Under a lathe bed, this piece pulls a steady rest down with 12.5 kN. It bears up against two ways, 3 to 25 mm thick, on either side of a 70 mm gap centred on its M12 bolt, must pass down through that gap when turned lengthwise, and has a recess only 2.5 mm high above the ways' upper level. The bolt's head, 28 mm round with flats 22 mm apart and 5 mm thick, must bear at most 9.5 mm below the ways' underside and be kept from turning while the nut is tightened from above; its shank has a 1.5 mm root radius. The place is dirty and wet with coolant, and 2,000 plates a year are required.

The plate is a short beam. Half of 12.5 kN at 40 mm from the bolt makes 250 N m, so the depth goes where the bending is: two ribs, 31 mm deep in the middle and 13 at the ends, where the steps take off 5, joined by a 17 mm web. The top then sees about 42 MPa, which grey iron stands in tension. Sand casting gives the bellied ribs and the channel directly, with 2 degrees of draft.

At 90 by 55 mm it passes the gap lengthwise and overlaps each way by nearly 10 mm when turned across. A 68 mm tongue centres it. The steps are 5 mm deep, so on 3 mm ways the tongue stays 0.5 mm below the recess's roof.

The head sits in a milled pocket, 23 mm wide and 3 deep, whose walls hold its flats. The seat lies 9 mm below the steps, and a 16 mm countersink clears the root radius.

CAD program (build123d, mm):

```python
"""Clamp plate."""

from math import radians, tan
from build123d import *

DRAFT = 2
STOCK = 2.5
EDGE_R = 2
BLEND_R = 3
BOLT_HOLE = 13.5
PLATE_L, PLATE_W, PLATE_H, PLATE_END_H, WEB_H, PLATE_EDGE_R = 90, 55, 31, 18, 17, 1.5
TONGUE_L, STEP_H, CHANNEL_W = 68, 5, 26
POCKET_L, POCKET_W, POCKET_DEPTH, SINK_D = 35, 23, 3, 16  # seats the bolt's head and holds it by its flats
SLOPE = tan(radians(DRAFT))
DOWN = (Align.CENTER, Align.CENTER, Align.MAX)
CUT = Mode.SUBTRACT


def plate_casting():
    """The clamp plate as cast, parted at its top, which has stock above z = 0: a web between two bellied ribs."""
    with BuildPart() as plate:
        with BuildSketch(Plane.XY.offset(STOCK).reverse()):
            RectangleRounded(PLATE_L, PLATE_W, BLEND_R)
        extrude(amount=PLATE_H + 2 * STOCK, taper=DRAFT)
        with BuildSketch(Plane.XZ):
            with BuildLine():
                belly = ThreePointArc((-PLATE_L / 2, -PLATE_END_H), (0, -PLATE_H), (PLATE_L / 2, -PLATE_END_H))
                Polyline(belly @ 1, (PLATE_L / 2, PLATE_H), (-PLATE_L / 2, PLATE_H), belly @ 0)
            make_face()
        extrude(amount=PLATE_W, both=True, mode=Mode.INTERSECT)
        fillet(plate.faces().sort_by(Axis.Z)[0].edges(), PLATE_EDGE_R)
        with BuildSketch(Plane.YZ) as channel:
            with Locations((0, -WEB_H)):
                Trapezoid(CHANNEL_W + 2 * PLATE_H * SLOPE, PLATE_H, 90 - DRAFT, align=(Align.CENTER, Align.MAX))
            fillet(channel.vertices(), EDGE_R)
        extrude(amount=PLATE_L, both=True, mode=CUT)
    return plate.part


with BuildPart() as plate:
    add(plate_casting())
    split(bisect_by=Plane.XY, keep=Keep.BOTTOM)
    with GridLocations(PLATE_L, 0, 2, 1):
        Box(PLATE_L - TONGUE_L, PLATE_W, STEP_H, align=DOWN, mode=CUT)
    with BuildSketch(Plane.XY.offset(POCKET_DEPTH - WEB_H)):
        SlotOverall(POCKET_L, POCKET_W)
    extrude(amount=-PLATE_H, mode=CUT)
    with Locations(Pos(0, 0, POCKET_DEPTH - WEB_H) * Rot(180, 0, 0)):
        CounterSinkHole(BOLT_HOLE / 2, SINK_D / 2, PLATE_H, 90)

result = plate.part
```
